If the lathe's carriage runs into something, this pin must give way before the feed gears do. It joins the leadscrew to the gearbox's output shaft. The shaft is 12 mm in diameter and sits in a socket in the leadscrew, which is 20 mm outside. A 3.97 mm cross hole runs right through the leadscrew, square to its axis. Inside the shaft the pin stands in a slot 4.02 mm wide, which lets it float 1 mm each way along the axis, so it carries torque but no thrust.

Normal feeding takes under 1 N m. The gears bear about 16 N m, so aim for release at about 8 N m. The ends should finish about level with the leadscrew's surface, because it turns in the open among oil and swarf. The user must be able to punch out a broken pin and fit a new one. We need 1,500 a year.

The pin has to carry 1 N m all day and break at 8, so its shear area is the main size. The joint between shaft and leadscrew lies 6 mm from the axis, and the pin crosses it twice. With brass at about 210 N/mm² in shear, two 2 mm necks give 2 × 3.14 mm² × 6 mm × 210 N/mm² = 7.9 N m. A plain 4 mm pin would hold four times that, about 32 N m, and the gears would break first.

Each neck is 1 mm wide and centred on the joint. The full diameter therefore stops 0.5 mm short of it on both sides, and only the neck is sheared.

It is turned from 5 mm drawn brass rod, because 4 mm rod may come 0.03 mm or more under size and would then sit loose in the hole. A pin of 4 mm all along, 0.03 mm over the hole, would be too tight for its necks. Driving it in would push the middle through the leadscrew's 4 mm wall, which takes about 50 mm² × 250 N/mm² grip × 0.15 friction = 1.9 kN. That push would go through a neck, which yields at about 0.9 kN. So the pin is 3.95 mm and slides in the hole, and only the last 3 mm at one end rises to 4.00 mm, over a 0.5 mm taper that leads it in. Both diameters are held within 0.01 mm. The tight end goes in last, struck directly and not through a neck, and holds the pin without a clip. A broken pin is punched out from the slim end. The neck diameter needs care: 0.05 mm more raises the breaking torque by 5%.

The model, in OpenSCAD:

```openscad
// Leadscrew pin. The feed's weak link, necked where the leadscrew meets the gearbox's shaft.

$fn = 96;

EDGE = 0.4;
LEAD_D = 20;
COUPLING_D = 12;
SHEAR_PIN_D = 4;
SLIM_D = 3.95;  // slides in the leadscrew's 3.97 hole
TIGHT_END = [3, 0.5];  // only the end that goes in last is a press fit: its length, and the taper that leads it in
SHEAR_NECK = [2, 1];  // both brass necks shear at 8 N m, half of what the gearbox's teeth bear

neck = SHEAR_NECK[0];
width = SHEAR_NECK[1];

// A pin centred on the origin along z, slim but for its tight upper end; edge chamfers its ends.
module pin(d, slim, tight, length, edge = EDGE) {
    r = d / 2;
    s = slim / 2;
    end = length / 2;
    start = end - tight[0];
    rotate_extrude()
        polygon([
            [0, -end], [s - edge, -end], [s, -end + edge],
            [s, start], [r, start + tight[1]],
            [r, end - edge], [r - edge, end], [0, end]
        ]);
}

module groove(inner, outer, z0, z1) {
    rotate_extrude()
        translate([inner / 2, z0])
            square([(outer - inner) / 2, z1 - z0]);
}

difference() {
    pin(SHEAR_PIN_D, SLIM_D, TIGHT_END, LEAD_D);
    for (z = [-COUPLING_D / 2, COUPLING_D / 2])
        groove(neck, SHEAR_PIN_D + 1, z - width / 2, z + width / 2);
}
```
